Hold a spray disc against a water tank, and finish the opening in the robot's side through which it sprays.

Origin: centre of the tank's flat outer wall. z points out along the jet, y toward the window glass, x along the body.

- Tank wall: two holes at x ±12, 5.5 deep, for 2.2 x 6.5 screws with 4.2 heads.
- Spray disc: 15.8 x 0.6, between two soft washers, 16 outside, 9 bore, 2 thick. Each washer is to be squeezed by 0.6.
- Two 1 mm wires leave the disc toward -x, +y, at 45°.
- Opening in the body: 33.8 x 19.8, corner radius 6.4, centred on z.
- The body's side slants, with a slight bend at y -3: 13.9 out at y 9.5, 8.9 out at y -3, 5.6 out at y -9.5. Nothing may stand beyond it.

It gets wet and is seen. Yearly need: 50,000.

The squeeze on the washers must not depend on how hard someone turns a screw. So the cover has a socket on its back that seats on the tank. It is 3.4 deep, which is 0.6 for the disc and 1.4 for each washer. Its bore is 16.4, and a 3.6 slot lets the wires out.

ABS suits the wet, visible place and moulds with a straight pull, parted at the back.

The 2 mm face fills the body's opening with 0.4 all round. The spray hole widens from 8.7 to 11, so it backs the whole washer and stays clear of the jet. A 1.5 mm hood runs round the face. It stiffens the face and sheds drips outside. It is cut along the side's two slopes: 13.9 out at y 9.5, 8.9 at y -3 and 5.6 at y -9.5. A single cut square to the glass would be 14.7 out at y 9.5, and leave the hood 0.8 beyond the body's side.

The screws' heads sink into cups with floors 1.8 from the tank, so 4.7 of each screw enters the tank: 2.9 of full thread and a 1.8 point. On the face itself, 5.4 out, only 1.1 of the point would.

The part in CadQuery (millimetres):

```python
"""Nozzle cover. The socket on its back holds the atomiser and seats on the tank, which sets the washers' squeeze. Its hood stiffens it, sheds drips outside and is cut off along the two slopes of the body's side. The origin is on the back of the face, 3.4 out from the tank's wall; the axes are the brief's."""

import math
import cadquery as cq

WALL = 2
DRAFT = 1
SMALL_BOSS_D = 4.6
SMALL_CLEAR_D = 2.5


def opposite(places):
    """The places, and their twins half a turn round the origin."""
    return [*places, *((-x, -y) for x, y in places)]


BODY_SIDE = [(-9.5, 5.6), (-3, 8.9), (9.5, 13.9)]  # its two slopes: y, and the distance out from the tank's wall
TANK_WALL = 1.5
NOZZLE_W = 33
NOZZLE_H = 19
NOZZLE_R = 6
NOZZLE_SCREW_X = 12
CUP_D, CUP_FLOOR = 6.8, 1.8  # cups in the cover that sink its screws' heads
MESH_T = 0.6
WASHER_D = 16
WASHER_BORE = 9
WASHER_T = 2
WASHER_SQUEEZE = 0.6
MESH_Z = WASHER_T - WASHER_SQUEEZE
SEAT_DEPTH, LEADS_ANGLE, LEADS_W = 2 * MESH_Z + MESH_T, 135, 3.6  # the gap for the atomiser's joints and leads


def cone(x, y, d, z0, z1, draft=DRAFT):
    """A round boss or core pin, d across at z0, that narrows toward z1."""
    h = abs(z1 - z0)
    return cq.Solid.makeCone(
        d / 2, d / 2 - h * math.tan(math.radians(draft)), h, cq.Vector(x, y, z0), cq.Vector(0, 0, z1 - z0)
    )


def nozzle_plan(grow=0):
    return cq.Sketch().rect(NOZZLE_W + 2 * grow, NOZZLE_H + 2 * grow).vertices().fillet(NOZZLE_R + grow)


NOZZLE_SCREWS = opposite([(NOZZLE_SCREW_X, 0)])

# the hood, and what the slopes of the body's side cut off it
cover = cq.Workplane("XY").placeSketch(nozzle_plan()).extrude(NOZZLE_H, taper=DRAFT)
cavity = (
    cq.Workplane("XY", origin=(0, 0, WALL))
    .placeSketch(nozzle_plan(-TANK_WALL))
    .extrude(NOZZLE_H - WALL, taper=-DRAFT)
)
slopes = [(y, z - SEAT_DEPTH) for y, z in BODY_SIDE]
beyond = (
    cq.Workplane("YZ")
    .polyline([*slopes, (slopes[-1][0], NOZZLE_H + 1), (slopes[0][0], NOZZLE_H + 1)])
    .close()
    .extrude(NOZZLE_W, both=True)
)
cover = cover.cut(cavity).cut(beyond)

# the socket
bar = cq.Workplane("XY").slot2D(2 * NOZZLE_SCREW_X + CUP_D, CUP_D).extrude(-SEAT_DEPTH, taper=DRAFT)
cover = cover.union(bar).union(cq.Workplane(obj=cone(0, 0, NOZZLE_H - 0.2, 0, -SEAT_DEPTH)))
cover = cover.cut(cone(0, 0, WASHER_D + 0.4, -SEAT_DEPTH, 0))
leads = (
    cq.Workplane("XY")
    .transformed(rotate=(0, 0, LEADS_ANGLE))
    .center(NOZZLE_H / 2, 0)
    .rect(NOZZLE_H, LEADS_W)
    .extrude(-SEAT_DEPTH, taper=-DRAFT)
)
cover = cover.cut(leads)

# the spray's opening and the screws' holes
cover = cover.cut(cone(0, 0, WASHER_BORE + 2, WALL, 0, 30))
for x, y in NOZZLE_SCREWS:
    cover = cover.cut(cone(x, y, SMALL_BOSS_D + 0.1, WALL, CUP_FLOOR - SEAT_DEPTH))
cover = cover.cut(
    cq.Workplane("XY", origin=(0, 0, -SEAT_DEPTH))
    .pushPoints(NOZZLE_SCREWS)
    .circle(SMALL_CLEAR_D / 2)
    .extrude(SEAT_DEPTH)
)

result = cover
```
